- Takes the second reduction of a small servo and drives the third.
- Datum: top of the fixed boss that holds its 1.5 mm steel pin, z up. The boss is 4.2 across; below z -1.5 it widens to a hood 6.8 across, which the gear must surround.
- A second boss limits the gear at z 6.6.
- Driving pinion: 11 teeth, module 0.3, 20°, shift +0.35, backlash taken off; axis 9.45 away, z -3.1 to -1.4. A collar 7 across lies below it.
- Driven wheel: 32 teeth, module 0.45, 20°, shift -0.25; same axis, z 3.6 to 6.5. Backlash 0.07.
- Also on that axis: teeth 7.9 across, from z -1.3 up.
- Speed up to 613 rpm, both ways; 0.058 N m at stall.
- Greased, indoors. Yearly quantity 200,000.

The wheel has to run lower than the point where its pin begins, with a hood in between. That makes the gear a hat: wheel at the brim, bearing and pinion above the crown. It is moulded in acetal in one piece.

- The wheel has 2 x 9.45/0.3 - 11 = 52 teeth and is 1.2 mm thick. It runs 0.3 mm above the collar and 0.3 mm below the 7.9 mm teeth.
- The hat is 9.6 mm outside and 7.4 mm inside. It clears the hood by about 0.35 mm and the neighbouring teeth by 0.7 mm.
- The crown is 1.2 mm thick and rides 0.1 mm above the boss.
- The pinion has 10 teeth of module 0.45, shifted by +0.25, and runs up to z 6.5 to cover the driven wheel's full face.
- The 1.55 mm bore is 6.4 mm long, all of it above the wheel. Play there lets the wheel tilt, so the bore needs a close tolerance.

The part in CadQuery (millimetres):

```python
"""Gear 2. Heights are from the underside of its wheel, which lies 2.8 mm below the top of the pin's boss (z -2.8 in the brief)."""

import math
import cadquery as cq

DRAFT = 0.5  # degrees; the hat narrows upward by twice this, inside and outside
LEAD_IN = 0.3
INSIDE_R = 0.4
MESH_2 = (0.3, 11, 52, 0.35, 0.06)  # gear 1 to gear 2
MESH_3 = (0.45, 10, 32, 0.25, 0.07)  # gear 2 to gear 3
PRESSURE_ANGLE = 20
ROOT_ROUND = 0.4  # height of the full round between two teeth, in modules
GEAR_2_FACE = 1.2
GEAR_2_H = 9.3
HAT_D, HAT_BORE, HAT_H, HAT_TOP = 9.6, 7.4, 4.1, 1.2  # gear 2
PIN_BORE = 1.55  # of the gears, as moulded


def level(z):
    return cq.Workplane("XY", origin=(0, 0, z))


def seat(d, z, depth):
    """The room of a round seat that runs up from z, with its lead-in."""
    return (
        cq.Workplane("XZ")
        .moveTo(0, z)
        .lineTo(d / 2 + LEAD_IN, z)
        .lineTo(d / 2, z + LEAD_IN)
        .lineTo(d / 2, z + depth)
        .lineTo(0, z + depth)
        .close()
        .revolve(360, (0, 0, 0), (0, 1, 0))
    )


def polar(r, angle):
    return r * math.cos(angle), r * math.sin(angle)


def tip_radius(module, teeth, shift):
    """Pinions that are shifted outward are topped, to keep a land on the tooth."""
    return module * (teeth / 2 + 1 + shift - 0.4 * max(shift, 0))


def teeth_sketch(module, teeth, shift, thin, first, z):
    """Involute teeth with round roots; the first tooth points along the angle first."""
    alpha = math.radians(PRESSURE_ANGLE)
    base = module * teeth / 2 * math.cos(alpha)
    root, tip = module * (teeth / 2 - 1.25 + shift), tip_radius(module, teeth, shift)
    foot = root + ROOT_ROUND * module
    start = max(base, foot)

    def half(r):
        roll = math.acos(min(base / r, 1))
        return (math.pi / 2 + 2 * shift * math.tan(alpha) - thin) / teeth + math.tan(alpha) - alpha - math.tan(roll) + roll

    radii = [start + (tip - start) * (k / 4) ** 1.5 for k in range(5)]
    pitch = 2 * math.pi / teeth
    sketch = level(z).moveTo(*polar(foot, math.radians(first) - half(foot)))
    for k in range(teeth):
        a = math.radians(first) + k * pitch
        if start > foot:
            sketch = sketch.lineTo(*polar(start, a - half(start)))
        sketch = (
            sketch.spline([polar(r, a - half(r)) for r in radii[1:]], includeCurrent=True)
            .threePointArc(polar(tip, a), polar(tip, a + half(tip)))
            .spline([polar(r, a + half(r)) for r in radii[-2::-1]], includeCurrent=True)
        )
        if start > foot:
            sketch = sketch.lineTo(*polar(foot, a + half(foot)))
        sketch = sketch.threePointArc(polar(root, a + pitch / 2), polar(foot, a + pitch - half(foot)))
    return sketch.close()


def pinion(mesh, toward, z):
    """A tooth points toward the wheel. The backlash comes off the pinion, so that both are about as strong."""
    module, teeth, _, shift, backlash = mesh
    return teeth_sketch(module, teeth, shift, backlash / module, toward, z)


def wheel(mesh, toward, z):
    """A gap points toward the pinion."""
    module, _, teeth, shift, _ = mesh
    return teeth_sketch(module, teeth, -shift, 0, toward + 180 / teeth, z)


hat = (
    level(GEAR_2_FACE)
    .circle(HAT_D / 2)
    .extrude(HAT_H - GEAR_2_FACE, taper=2 * DRAFT)
    .edges(">Z")
    .fillet(0.6)
)
hollow = (
    level(0)
    .circle(HAT_BORE / 2)
    .extrude(HAT_H - HAT_TOP, taper=2 * DRAFT)
    .edges(">Z")
    .fillet(INSIDE_R)
)

result = (
    wheel(MESH_2, 180, 0)
    .extrude(GEAR_2_FACE)
    .union(hat)
    .cut(hollow)
    .union(pinion(MESH_3, 180, HAT_H).extrude(GEAR_2_H - HAT_H))
    .cut(seat(PIN_BORE, HAT_H - HAT_TOP, GEAR_2_H))
)
```
